- Function: stops an open battery rack from leaning sideways. Two such pieces cross the back of each rack, sloping opposite ways, so that one is pulled whichever way the rack is pushed.
- Each joins the rear faces of two posts by one M6 bolt at each end, into tapped holes.
- From the lower hole, the other lies 474 mm across and 273.7 mm up.
- Both post faces are in one plane. The wall may be 8 mm behind it, and a bolt head takes 4 mm of that.
- Load: a 300 N m push on the rack, divided by 0.274 m of height, gives 1.1 kN across, or 1.27 kN along the piece. It need not resist compression.
- It also has to bond the two coated side frames electrically.
- Indoors, dry. Yearly need: 12,000.

Since its partner takes over when the push reverses, this piece only needs to work in tension, and a flat strip will do. It also fits the 4 mm left behind the posts, where an angle section would not.

The strip is 50 × 1.9 mm DC01. At a hole the pointed end is 46 mm wide, and 39.4 × 1.9 = 75 mm² carries 1.27 kN at 17 MPa. Bearing on the bolt is higher, 1270 / (6 × 1.9) = 111 MPa, and still below yield. So the gauge is set by the bolt, not by the strip's width.

The holes are 547.3 mm apart, with 12 mm of metal beyond each centre. The ends are pointed, with 4 mm radii. A compound die pierces and blanks the strip across the coil in one stroke, which fixes the hole distance. Powder coat would insulate the joints, so both ends and the posts' faces under them are masked, and the bolts press bare steel on bare steel.

The part in build123d (millimetres):

```python
"""Brace. Diagonal strip across the back, with pointed ends. Drawn flat: x runs along the strip from its middle, z from one face."""

from math import cos, radians
from build123d import *

THICK = 1.9
CLEAR = {3: 3.4, 4: 4.5, 6: 6.6}
RACK_W = 530
BRACE_W = 50
BRACE_INSET = 28
BRACE_ANGLE = 30
BRACE_END, BRACE_POINT = 12, 14
BRACE_RUN = RACK_W - 2 * BRACE_INSET
BRACE_L = BRACE_RUN / cos(radians(BRACE_ANGLE))


def span(size, middle=0):
    return middle - size / 2, middle + size / 2


def bosses(plane, points, d, height, mode=Mode.ADD, taper=0):
    """Round bosses that stand on a plane."""
    with BuildSketch(plane) as circles:
        with Locations(*points):
            Circle(d / 2)
    extrude(circles.sketch, height, taper=taper, mode=mode)


def holes(plane, points, d, depth):
    bosses(plane, points, d, depth, Mode.SUBTRACT)


with BuildPart() as piece:
    with BuildSketch() as outline:
        Rectangle(BRACE_L + 2 * BRACE_END, BRACE_W)
        chamfer(outline.vertices(), BRACE_POINT)
        fillet(outline.vertices(), 4)
    extrude(amount=THICK)
    holes(Plane.XY, [(x, 0) for x in span(BRACE_L)], CLEAR[6], THICK)

result = piece.part
```
